Needed 40 times a year: the part that holds apart the outer rings of two 6005 bearings (25 × 47 × 12 mm) in the turning hub of a camera head. The hub is bored 46.98 mm, 43 mm deep, and its 3 mm end lip and the lid screwed on opposite, both open to 41 mm, clamp the two rings 19 mm apart with about 4 kN. The lid's seat is flat, so it also meets the hub's rim. A fixed sleeve 31 mm across and of the same length stands inside, between the inner rings, and must not be touched.

The outer rings need a square, even push from one to the other, and nothing else. A turned ring of 6061 tube does that.

I make it 19.3 mm long with parallel ends. The sleeve inside has to match, because a mismatch would load the balls sideways or leave them loose, so I ask its designer for 19.3 mm too. The outside is 46.9 mm: 0.08 mm smaller than the hub's bore, so it slides in by hand between two pressed bearings.

The bore is 41 mm, the same as the lip and the lid, so both sides of each ring are supported at the same width. It leaves 5 mm round the fixed sleeve. With 0.3 mm edge breaks the ends bear on about 324 mm²; 4,000 / 324 = 12 MPa, so the length stays true under the clamp.

The 0.3 mm over the brief's 19 mm is there for the clamp, which might otherwise never reach the rings. 12 + 19 + 12 = 43 mm only fills the hub's depth, and a 6005 may be up to 0.12 mm narrow, so the lid could land on the rim and leave the rings up to 0.24 mm loose. With 19.3 mm the stack stands at least 0.06 mm proud of the 43 mm, and the lid presses on the rings alone. Errors in the hub's depth and this ring's length must stay within that 0.06 mm together.

The model, in build123d:

```python
"""Outer spacer."""

from functools import cache
from build123d import *

B6005 = (25, 47, 12)
HUB_H = 46
HUB_LIP = 3
HUB_THROAT = 41
STACK_PROUD = 0.3  # the stack stands out of the hub, so that the lid clamps even the narrowest bearings
PAN_SPACER = HUB_H - HUB_LIP - 2 * B6005[2] + STACK_PROUD  # the sleeve inside has the same length


def chamfered(profile):
    """Corners (diameter, z) or (diameter, z, chamfer) as points (radius, z)."""
    corners, points = [Vector(c[0] / 2, c[1]) for c in profile], []
    for k, (c, p) in enumerate(zip(profile, corners)):
        near = (corners[k - 1], corners[(k + 1) % len(corners)])
        points += [p + (q - p).normalized() * c[2] for q in near] if len(c) > 2 else [p]
    return [(p.X, p.Y) for p in points]


def turned(profile):
    """The half section of a round piece, to revolve about Z."""
    with BuildSketch(Plane.XZ) as sketch:
        Polygon(*chamfered(profile), align=None)
    return sketch.sketch


def sleeve(bore, outside, length, edge=0.3):
    return [(bore, 0, edge), (outside, 0, edge), (outside, length, edge), (bore, length, edge)]


OUTER_SPACER = sleeve(HUB_THROAT, B6005[1] - 0.1, PAN_SPACER)


@cache
def make_outer_spacer():
    with BuildPart() as spacer:
        revolve(turned(OUTER_SPACER), Axis.Z)
    return spacer.part


result = make_outer_spacer()
```
